Each arm of a 37 g indoor quadcopter is open below until this piece closes it, guards the motor's lower end and carries a foot. Datum in mm: x outward along the arm from the craft's centre, z above the floor.

- Joint plane z 11.5; arm 5.8 wide from x 18.7, motor housing 11 across.
- Bosses 2.6 across, cut flat at y 1.6, end at z 9.6, at x 20.6 and 30.5, y 0.5; a third, 3.3 across, ends at z 11.5, x 49.0. Screws 1.2, heads 2.3.
- Motor 7.0 across on x 43.1, bottom at z 7.0, or 6.5 for long ones. It needs air. Two 0.8 leads leave its bottom for the arm's root.
- Pressing on the propeller may push the motor down with about 50 N.
- Belly lug below z 8.3, with a key 1.5 × 2.6 × 1.2 at x 23.2.
- Cage hooks catch under both edges at z 8.3, x 22.4 to 26.8, 4.9 between tips.
- Soft foot below z 4, socket 2.1 × 2.6 deep.
- 400,000 a year; falls of 1.5 m.

With 400,000 a year to make, I want a mould with no slides. ABS is parted at the joint plane, and everything draws up or down from there.

The wire channel is 3.6 mm wide, which leaves 1.1 mm walls below its bevelled rim. Its floor is 1.3 mm thick, so 1.0 mm remains at the outer arm screw's spotface. The channel drops down a sloping gusset to the space under the motor.

A 7.1 mm bore, 2.5 mm long, guides the can. The ledge at z 6.5 accepts the longest can and takes the propeller's pressing force. The 1.5 mm below it keeps the can off its 0.8 mm leads.

Three cooling slots on each side open where inner and outer grooves overlap. The price is a steep 1.5° shut-off.

A pocket 0.1 mm larger than the belly's key locates that piece. The arm's lower edges stay square for the hooks. The foot stretches over a 2.4 mm peg, and a 1.1 mm ear takes the outermost screw.

CAD program (FreeCAD, mm):

```python
"""Motor cover."""

import math
import FreeCAD as App
import Part
from FreeCAD import Vector

ROTOR_PITCH = 61
ARM_REACH = ROTOR_PITCH / math.sqrt(2)
CUP_BOTTOM_Z = 4
ARM_BOTTOM_Z = 8.3
SPLIT_Z = 11.5  # the frame lies above, motor covers and lower body below
MOTOR_Z = 23  # front face of the cans
WALL = 1
DRAFT = 1
LEAD_IN = 0.3
THROUGH, OVERRUN = 60, 4  # lengths of cuts that run right through, or out of a face
MOTOR_L = 16
CLEAR_D = 1.35
HEAD_ROOM_D = 2.6
SPOTFACE = 0.3
ROOT_SCREW_X = 20.6
ARM_SCREW_X = 30.5
POD_SCREW_R = 5.9
SCREW_OFFSET = 0.5  # the arm's screws stand aside, to leave a lane for the leads
EAR_D, EAR_T = 3.3, 1.1
KEY_X = 23.2
KEY_L = 1.5
KEY_W = 2.6
KEY_PLAY = 0.1
ARM_W = 5.8
CHANNEL_W, CHANNEL_FLOOR_Z = 3.6, ARM_BOTTOM_Z + SPOTFACE + WALL
COVER_START_X = 18.7
KEEL = [(35.4, ARM_BOTTOM_Z), (39.2, 4.4), (41.5, 4.4)]  # underside of the gusset below the arm
POD_R = 5.5
POD_BEVEL = 0.5
CUP_PROFILE = [(POD_R, SPLIT_Z), (4.9, 7.2), (4.3, CUP_BOTTOM_Z)]
CUP_FLOOR_Z = CUP_BOTTOM_Z + WALL
SPINE_W = 3.8
CUP_BORE_D, CUP_GUIDE_L, SEAT_R, END_PLAY = 7.1, 2.5, 2.9, 0.5  # a slide fit, with room for cans up to 16.5 long
SEAT_Z = MOTOR_Z - MOTOR_L - END_PLAY
SLOT_ANGLES, SLOT_W, SHUT_OFF = (45, 83, 121, -45, -83, -121), 1.4, 1.5
CUP_SLOT = (10.4, 7, 4.3)
PEG_D = 2.4
PEG_L = 2.4
TAPER = math.tan(math.radians(DRAFT))
X_DIR, Z_DIR = Vector(1, 0, 0), Vector(0, 0, 1)


def both_sides(half):
    """A closed outline from its right half."""
    return [*(p for p in half if p[0]), *((-x, y) for x, y in reversed(half) if x)]


def polygon(points):
    return Part.Face(Part.makePolygon([*points, points[0]]))


def barrel(profile):
    """A pod's outside: an arc turned about the motor's axis, bevelled at its far end."""
    start, middle, end = [Vector(r, 0, z) for r, z in profile]
    arc = Part.Arc(start, middle, end).toShape()
    bevel_top = arc.valueAt(arc.getParameterByLength(arc.Length - POD_BEVEL))
    bevel_end = end - Vector(POD_BEVEL, 0, 0)
    side = Part.Wire([
        Part.Arc(start, middle, bevel_top).toShape(),
        *Part.makePolygon([bevel_top, bevel_end, Vector(0, 0, end.z), Vector(0, 0, start.z), start]).Edges,
    ])
    return Part.Face(side).revolve(Vector(0, 0, 0), Z_DIR, 360)


def slot_grooves(slot, inner):
    """A pod's cooling slots open where grooves from inside and from outside overlap, so that they mould without slides."""
    near, far, radius = slot
    way = math.copysign(1, far - near)
    meet = lambda z: radius - (z - near) * way * math.tan(math.radians(SHUT_OFF))
    spread = lambda run: (SLOT_W / 2 + TAPER * abs(run)) / radius  # the slot's sides are radial
    if inner:
        levels = [(z, spread(z - far), meet(z), SEAT_R - WALL / 2) for z in (SPLIT_Z - way * LEAD_IN, far)]
    else:
        end = far + way * OVERRUN
        levels = [(z, spread(z - near), r, POD_SCREW_R) for z, r in ((near, radius), (far, meet(far)), (end, meet(far) - TAPER * OVERRUN))]
    sections = []
    for z, k, r, other in levels:
        corners = [(r, -k * r), (other, -k * other), (other, k * other), (r, k * r), (r, -k * r)]
        sections.append(Part.makePolygon([Vector(x, y, z) for x, y in corners]))
    groove = Part.makeLoft(sections, True, True)
    return [groove.rotated(Vector(0, 0, 0), Z_DIR, angle).translated(Vector(ARM_REACH, 0, 0)) for angle in SLOT_ANGLES]


def post(d, z0, z1):
    """A round boss that stands on level z0 and narrows with draft to the diameter d at z1."""
    wide = d / 2 + TAPER * abs(z1 - z0)
    return Part.makeCone(wide, d / 2, abs(z1 - z0), Vector(0, 0, z0), Vector(0, 0, z1 - z0))


def trough(side_view, width, top=SPLIT_Z):
    """A beam under the split with this side view and drafted flanks."""
    flanks = [(width / 2 + 2 * TAPER * (z - SPLIT_Z), z) for z in (0, top)]
    outline = [(side_view[0][0], top), *side_view, (side_view[-1][0], top)]
    beam = polygon([Vector(x, -width, z) for x, z in outline]).extrude(Vector(0, 2 * width, 0))
    return beam.common(polygon([Vector(0, y, z) for y, z in both_sides(flanks)]).extrude(X_DIR * THROUGH))


def cover_channel():
    """The leads' way from under the motor, up the gusset and along the arm."""
    (x0, _), (x1, _), _ = KEEL
    return trough([(COVER_START_X - WALL, CHANNEL_FLOOR_Z), (x0 + 0.3, CHANNEL_FLOOR_Z), (x1 + 0.8, CUP_FLOOR_Z), (ARM_REACH, CUP_FLOOR_Z)], CHANNEL_W, SPLIT_Z + WALL)


def make_motor_cover():
    pod = Vector(ARM_REACH, 0, 0)
    peg = post(PEG_D, CUP_BOTTOM_Z, CUP_BOTTOM_Z - PEG_L)
    tip = [e for e in peg.Edges if abs(e.CenterOfMass.z - (CUP_BOTTOM_Z - PEG_L)) < 0.01]
    peg = peg.makeChamfer(LEAD_IN, tip)
    cover = trough([(COVER_START_X, ARM_BOTTOM_Z), *KEEL], ARM_W)
    cover = cover.fuse(barrel(CUP_PROFILE).translated(pod)).fuse(peg.translated(pod)).removeSplitter()
    # ear for the outer screw
    ear_x, ear_z = ARM_REACH + POD_SCREW_R, SPLIT_Z - EAR_T
    ear_l = EAR_D / 2 + LEAD_IN
    ear = Part.makeCylinder(EAR_D / 2, EAR_T, Vector(ear_x, 0, ear_z))
    ear = ear.fuse(Part.makeBox(ear_l, SPINE_W, EAR_T, Vector(ear_x - ear_l, -SPINE_W / 2, ear_z))).removeSplitter()
    cover = cover.fuse(ear).removeSplitter()
    cover = cover.cut(Part.makeCylinder(HEAD_ROOM_D / 2, SPLIT_Z, Vector(ear_x, 0, ear_z - SPLIT_Z)))
    # the cup slides over the can; a ledge keeps a can that has slipped off its leads
    bore, guide_z = CUP_BORE_D / 2, SEAT_Z + CUP_GUIDE_L
    mouth = bore + 2 * TAPER * (SPLIT_Z - guide_z)
    room = [(0, CUP_FLOOR_Z), (SEAT_R - 0.1, CUP_FLOOR_Z), (SEAT_R, SEAT_Z), (bore, SEAT_Z), (bore, guide_z), (mouth, SPLIT_Z - LEAD_IN), (mouth + LEAD_IN, SPLIT_Z), (0, SPLIT_Z)]
    cover = cover.cut(polygon([Vector(ARM_REACH + r, 0, z) for r, z in room]).revolve(pod, Z_DIR, 360))
    cover = cover.cut(cover_channel()).removeSplitter()
    # the channel's bevelled edges sweep a stray lead inward
    bevel = [(CHANNEL_W / 2 - LEAD_IN, SPLIT_Z - 3 * LEAD_IN), (CHANNEL_W / 2 + LEAD_IN, SPLIT_Z + LEAD_IN)]
    cover = cover.cut(polygon([Vector(0, y, z) for y, z in both_sides(bevel)]).extrude(X_DIR * ARM_REACH))
    key_l, key_w = KEY_L + KEY_PLAY, KEY_W + KEY_PLAY
    cover = cover.cut(Part.makeBox(key_l, key_w, 2 * WALL, Vector(KEY_X - key_l / 2, -key_w / 2, ARM_BOTTOM_Z)))
    for groove in slot_grooves(CUP_SLOT, True) + slot_grooves(CUP_SLOT, False):
        cover = cover.cut(groove)
    for x, y in ((ROOT_SCREW_X, SCREW_OFFSET), (ARM_SCREW_X, SCREW_OFFSET), (ear_x, 0)):
        cover = cover.cut(Part.makeCylinder(CLEAR_D / 2, THROUGH, Vector(x, y, 0)))
    cover = cover.cut(Part.makeCylinder(HEAD_ROOM_D / 2, SPOTFACE, Vector(ARM_SCREW_X, SCREW_OFFSET, ARM_BOTTOM_Z)))
    return cover.removeSplitter()


result = make_motor_cover()
Part.show(result)
```
